Two of these rails, end to end, form the 3 m rear rail of a floor track for a wall printer's tower. Measured from the joint end and the rail's centreline: plain rollers 16 mm wide run above and beneath, 35 mm apart, 17.5 mm toward the wall; a wheel 23 mm wide rolls on top, 18 mm toward the room. Underneath, 17.5 mm toward the room, M8 screws hold foot blocks at 225, 1200 and 1470 mm (16 mm either side) and cross ties at 290 and 1405 mm (17.5 mm either side). On each side at mid-height, a joining bar with a 16 x 4 mm base and a 7.8 mm tongue reaches 60 mm in. The running faces must meet without a step. Up to 650 N rolls along the rail on dusty indoor floors, and we need 400 a year.

Feet and ties are all screwed on along one line, so a slotted profile does most of the work. I take 35 x 70 mm 6063, laid flat. It gives the 35 mm between the rollers and has slots 17.5 mm either side of its middle. Feet and ties hold by T-nuts in the lower inner slot, so the rail needs no cross holes and their places can be trimmed. The side slots take the joining bars.

The outer roller straddles an 8.2 mm slot and still has 3.9 mm of rail under each edge.

Each rail is sawn to 1500 mm. At the joint end the two cores, 35 mm apart, are reamed to 8.02 mm, 13 mm deep, in a jig. Two 8 x 24 mm dowels then line up the running faces, which slot clearance alone would not do. The profile is anodised against wear and dirt.

CAD program (CadQuery, mm):

```python
"""Track rail, stood on its joint end: z runs along it from there, x across its 70 mm and y up through its 35 mm, both from the centreline."""

import math
import cadquery as cq

BAR = 35
HALF = BAR / 2
BAR_CORNER = 2
SLOT, SLOT_LIP, SLOT_ROOM, SLOT_DEPTH = 8.2, 2.5, 17, 10.5
BAR_WEB = 1.5
BAR_WALL = 1.8
CORE = 6.8
DOWEL_SEAT = (8.02, 13)
SECTION = 1500
DRILL_POINT = 118


def bar(length):
    """Two cells of 35 mm, each with a core for M8 and a T-slot in every free side."""
    centres = (-HALF, HALF)
    floor, room, under = HALF - SLOT_DEPTH, SLOT_ROOM / 2, HALF - SLOT_LIP
    flank = [(SLOT / 2, HALF), (SLOT / 2, under), (room, under), (room, room + BAR_WEB), (floor - BAR_WEB, floor)]
    slot = cq.Workplane("XY").polyline(flank[::-1] + [(-u, v) for u, v in flank]).close().extrude(length)
    slots = [(x, turn) for x in centres for turn in (0, 180)] + [(centres[0], 90), (centres[-1], -90)]
    void = HALF - room - 2 * BAR_WALL

    body = cq.Workplane("XY").rect(2 * BAR, BAR).extrude(length).edges("|Z").fillet(BAR_CORNER)
    for x, turn in slots:
        body = body.cut(slot.rotate((0, 0, 0), (0, 0, 1), turn).translate((x, 0, 0)))

    body = body.cut(cq.Workplane("XY").pushPoints([(x, 0) for x in centres]).circle(CORE / 2).extrude(length))
    body = body.cut(
        cq.Workplane("XY")
        .rarray(2 * BAR - 2 * BAR_WALL - void, BAR - 2 * BAR_WALL - void, 2, 2)
        .rect(void, void)
        .extrude(length)
    )

    neck, belly = HALF - room - BAR_WALL, HALF - floor
    quarter = [(belly, floor - BAR_WEB), (neck, floor - BAR_WEB + belly - neck), (neck, HALF - BAR_WALL)]
    upper = quarter + [(-u, v) for u, v in reversed(quarter)]
    return body.cut(cq.Workplane("XY").polyline(upper + [(-u, -v) for u, v in upper]).close().extrude(length))


def reamed(d, depth):
    """Blind seat for a dowel."""
    r = d / 2
    point = r / math.tan(math.radians(DRILL_POINT / 2))
    return (
        cq.Workplane("XZ")
        .polyline([(0, 0), (r, 0), (r, depth), (0, depth + point)])
        .close()
        .revolve(360, (0, 0), (0, 1))
    )


result = bar(SECTION)
for x in (-HALF, HALF):
    result = result.cut(reamed(*DOWEL_SEAT).translate((x, 0, 0)))
```
